- Removable end cap of a battery's control unit, where DC and earth cables enter; IP55, outdoors under shelter.
- Datum: end wall's outer face (z = 0), its centre line (x = 0), lower rim (y = 0).
- The hood around it is 372 x 172 and ends at z = 20. The cap's face should be at z = 35.
- End wall opening: 237 x 101, centred at y = 86. A 4.5 foam ring round it should be pressed to 3.
- M4 threads: (±164, 12) at z = 29; (±164, 126) and (164, 89) at z = 23.8.
- A rail on the end wall takes up x = ±172, y = 0 to 22, out to z = 29. On it, at (±118, 13.5), sit two M5 lock screws with heads up to z = 31.75; the cap covers them.
- Safety switch at (142, 89): the cap holds its plunger at z = 14. A breather at (-142, 89) stands 7 high.
- Cable glands: two M32, two M25. DC terminals inside lie at x = ±89, y = 58.
- 20,000 a year.

The cap has to look like a plain end but seal only round the opening, so I separate the two jobs. A 3 mm PC-ABS shell, 15 mm deep, meets the hood's edge. Its inside, at z = 32, clears the lock screws' heads by 0.25 mm. Inside it, a recessed panel carries the glands, and a collar behind the panel presses the foam to 3 mm. Breather and switch lie outside the collar, so the breather reaches outside air.

The panel is 306 x 118 mm and sunk 18 mm, which hides half or more of each gland. Its back is at z = 14, where it holds the switch plunger. The M32 holes are at x = ±89, y = 57, in line with the terminals, so stiff cables run straight in. The M25 holes are above them. One has a raised pad with a pocket behind that keeps its locknut from turning.

Five countersunk M4 screws pass through bosses that reach the threads. The walls have draft, and most inside corners are rounded.

The model, in build123d:

```python
"""Wiring cover. The right cap: a stepped recess with four glands; its collar seals round the opening in the end wall."""

from math import radians, tan
from build123d import *

DEPTH = 372
CORNER_R = 10
PITCH = 233
CONTROL_H = 172
SHEET = 1.21
WALL = 3
ROOT_R = 0.8
DRAFT = 1
FINE_DRAFT = 0.6
INSIDE_R = 1.2  # where two walls of a moulding meet
CLEAR = {3: 3.4, 4: 4.5, 5: 5.5, 6: 6.6, 8: 9}  # clearance holes by thread
COVER_DEPTH, JOINT_GAP = 35, 0.4
BOX_Y = DEPTH / 2
RAIL_W = 29
TONGUE_W = 246
TONGUE_H = 15
TONGUE_R = 3
BODY_WALL = 2.5
CAP_DEPTH = 15
COVER_STANDOFF_H = 25
STEP_W, STEP_Z0, STEP_Z1, STEP_DEPTH = 350, 23, 148, 3  # the wiring cover's shallow recess
PANEL_W, PANEL_Z0, PANEL_Z1, PANEL_DEPTH = 306, 28, 146, 18  # its gland panel
PANEL_FACE = COVER_DEPTH - PANEL_DEPTH
DC_GLAND_Y, DC_UPPER_Z, DC_LOWER_Z, GLAND_PAD, GLAND_PAD_H = 89, 116, 57, 42, 3
NUT_TRAP = (37.4, 34)  # behind the pad
WIRING_SCREW_Y, WIRING_SCREW_Z = 164, 12
WIRING_LOW = [(s * WIRING_SCREW_Y, WIRING_SCREW_Z) for s in (-1, 1)]
WIRING_HIGH = [(-WIRING_SCREW_Y, 126), (WIRING_SCREW_Y, 126), (WIRING_SCREW_Y, 89)]
COLLAR_W, COLLAR_H, COLLAR_Z = 250, 114, 86  # seals the wiring cover on the end wall
RECESS_DEPTH = 29
RECESS_FACE = COVER_DEPTH - RECESS_DEPTH
GLAND_PLAY = 0.3
CAP_GASKET_GAP = RECESS_FACE - WALL


def block(length, width, r, z0, z1, draft=0, at=(0, 0)):
    """A rounded block that has its full size at z0 and narrows by the draft toward z1."""
    with BuildPart() as part:
        with BuildSketch(Plane((*at, z0), x_dir=(1, 0, 0), z_dir=(0, 0, z1 - z0))):
            RectangleRounded(length, width, r) if r else Rectangle(length, width)
        extrude(amount=abs(z1 - z0), taper=draft)
    return part.part


def turned(*profile, at=(0, 0)):
    """A body of revolution about z, from (radius, z) corners."""
    with BuildPart() as part:
        with BuildSketch(Plane((*at, 0), x_dir=(1, 0, 0), z_dir=(0, -1, 0))):
            with BuildLine():
                Polyline(*profile, close=True)
            make_face()
        revolve(axis=Axis((*at, 0), (0, 0, 1)))
    return part.part


def peg(d, z0, z1, draft=0, at=(0, 0)):
    """A round boss or core that has its full size at z0."""
    return turned((0, z0), (d / 2, z0), (d / 2 - abs(z1 - z0) * tan(radians(draft)), z1), (0, z1), at=at)


def roots(part, z, side=1):
    """The edges at which ribs, bosses and walls rise from a moulding's face at z; side is the way that they rise."""
    faces = part.faces()
    floors = [face for face in faces.filter_by(Plane.XY).filter_by_position(Axis.Z, z - 0.01, z + 0.01) if face.normal_at().Z * side > 0]
    rising = {edge for face in faces if (face.center().Z - z) * side > 0.01 for edge in face.edges()}
    return ShapeList(edge for face in floors for edge in face.edges() if edge in rising)


def rim_of(part, z):
    """The edges round the one pocket or wall that stands in a moulding's face at z."""
    faces = part.faces().filter_by(Plane.XY).filter_by_position(Axis.Z, z - 0.01, z + 0.01)
    return ShapeList(edge for face in faces for wire in face.inner_wires() for edge in wire.edges())


def holes(d, points, plane=Plane.XY, reach=10):
    """Punches through a sheet that lies on the plane."""
    with BuildPart() as part:
        with BuildSketch(plane):
            with Locations(*points):
                Circle(d / 2)
        extrude(amount=reach, both=True)
    return part.part


def countersinks(d, points, face, sink=0):
    """Seats for ISO 10642 screws whose heads lie sink under the face."""
    head, bore, top = 1.12 * d, CLEAR[d] / 2, face - sink
    return [turned((0, face + 1), (head, face + 1), (head, top), (bore, top - head + bore), (bore, face - 10), (0, face - 10), at=p) for p in points]


def cut(*tools):
    add(tools, mode=Mode.SUBTRACT)


def pair(x=0, y=0, about=(0, 0)):
    return [(about[0] - x, about[1] - y), (about[0] + x, about[1] + y)]


def wrap(height, depth, inset=0):
    """The plan of an end cover, with both rounded corners and drafted sides, carried through the height."""
    edge, face, rim = BOX_Y - inset, COVER_DEPTH - inset, COVER_DEPTH - depth
    lean = (face - rim) * tan(radians(FINE_DRAFT))
    with BuildPart() as part:
        with BuildSketch(Plane.XZ) as plan:
            Polygon((-edge, rim), (edge, rim), (edge - lean, face), (lean - edge, face), align=None)
            fillet(plan.vertices().group_by(Axis.Y)[-1], CORNER_R - inset)
        extrude(amount=-height)
    return part.part


def elevation(top, depth, notch=False, tongue=False):
    """The drafted upper and lower edges of an end cover; a notch and a tongue are options that this cap does not use."""
    side, slot, tab = BOX_Y + 5, TONGUE_W / 2 + 2 * JOINT_GAP, TONGUE_W / 2
    lower = [(-slot, JOINT_GAP), (-slot, TONGUE_H + JOINT_GAP), (slot, TONGUE_H + JOINT_GAP), (slot, JOINT_GAP)] if notch else []
    upper = [(tab, top), (tab, PITCH + TONGUE_H), (-tab, PITCH + TONGUE_H), (-tab, top)] if tongue else []
    with BuildPart() as part:
        with BuildSketch(Plane.XY.offset(COVER_DEPTH - depth)) as outline:
            Polygon((-side, JOINT_GAP), *lower, (side, JOINT_GAP), (side, top), *upper, (-side, top), align=None)
            if notch:
                fillet(outline.vertices().filter_by_position(Axis.X, -BOX_Y, BOX_Y), TONGUE_R)
        extrude(amount=depth + 1, taper=FINE_DRAFT)
    return part.part


def screw_bosses(d, points, face=COVER_DEPTH, seat=RAIL_W):
    """They stand behind a wall whose outside is the face, and reach down to the seat."""
    return [peg(2.6 * d, face - 1, seat, DRAFT, p) for p in points]


def control_cap(notch):
    """The shell that both ends of the control unit share."""
    rim = COVER_DEPTH - CAP_DEPTH
    with BuildPart() as room:
        add(wrap(CONTROL_H, CAP_DEPTH, WALL))
        add(elevation(CONTROL_H - WALL, CAP_DEPTH), mode=Mode.INTERSECT)
        fillet(room.faces().sort_by(Axis.Y)[-1].edges().filter_by_position(Axis.Z, rim + 1, COVER_DEPTH), INSIDE_R)
    with BuildPart() as part:
        add(wrap(CONTROL_H + 1, CAP_DEPTH))
        add(elevation(CONTROL_H, CAP_DEPTH, notch), mode=Mode.INTERSECT)
        fillet(part.faces().sort_by(Axis.Y)[-1].edges().filter_by_position(Axis.Z, rim + 1, COVER_DEPTH + 1), 2 * SHEET)
        cut(room.part)
    return part.part


step_at, step_h, step_face = (0, (STEP_Z0 + STEP_Z1) / 2), STEP_Z1 - STEP_Z0, COVER_DEPTH - STEP_DEPTH
panel_at, panel_h = (0, (PANEL_Z0 + PANEL_Z1) / 2), PANEL_Z1 - PANEL_Z0
back, pad_at = PANEL_FACE - WALL, (-DC_GLAND_Y, DC_UPPER_Z)
with BuildPart() as part:
    add(control_cap(notch=False))
    add(block(STEP_W + 2 * WALL, step_h + 2 * WALL - 1, 4, COVER_DEPTH - 2, step_face - WALL, DRAFT, step_at))
    fillet(part.edges(Select.NEW), INSIDE_R)
    add(block(PANEL_W + 2 * WALL, panel_h + 2 * WALL, 5, step_face - WALL, back, DRAFT, panel_at))
    fillet(rim_of(part, step_face - WALL), INSIDE_R)
    add(block(COLLAR_W, COLLAR_H, 8, back, CAP_GASKET_GAP, DRAFT, (0, COLLAR_Z)))
    cut(block(COLLAR_W - 2 * BODY_WALL, COLLAR_H - 2 * BODY_WALL, 8 - BODY_WALL, CAP_GASKET_GAP, back, DRAFT, (0, COLLAR_Z)))
    cut(block(STEP_W, step_h, 1.5, COVER_DEPTH, step_face, DRAFT, step_at), block(PANEL_W, panel_h, 2, step_face, PANEL_FACE, DRAFT, panel_at))
    add(block(GLAND_PAD, GLAND_PAD, 2, PANEL_FACE, PANEL_FACE + GLAND_PAD_H, DRAFT, pad_at))
    fillet(roots(part, PANEL_FACE) + roots(part, step_face) + roots(part, back, -1), ROOT_R)
    cut(block(*NUT_TRAP, 1, back, back + GLAND_PAD_H, DRAFT, pad_at))
    add(screw_bosses(4, WIRING_LOW) + screw_bosses(4, WIRING_HIGH, step_face, COVER_STANDOFF_H - SHEET))
    cut(*countersinks(4, WIRING_LOW, COVER_DEPTH), *countersinks(4, WIRING_HIGH, step_face))
    for thread, z in ((25, DC_UPPER_Z), (32, DC_LOWER_Z)):  # gland holes M25 and M32
        cut(holes(thread + GLAND_PLAY, pair(DC_GLAND_Y, about=(0, z)), Plane.XY.offset(PANEL_FACE), WALL))

result = part.part
```
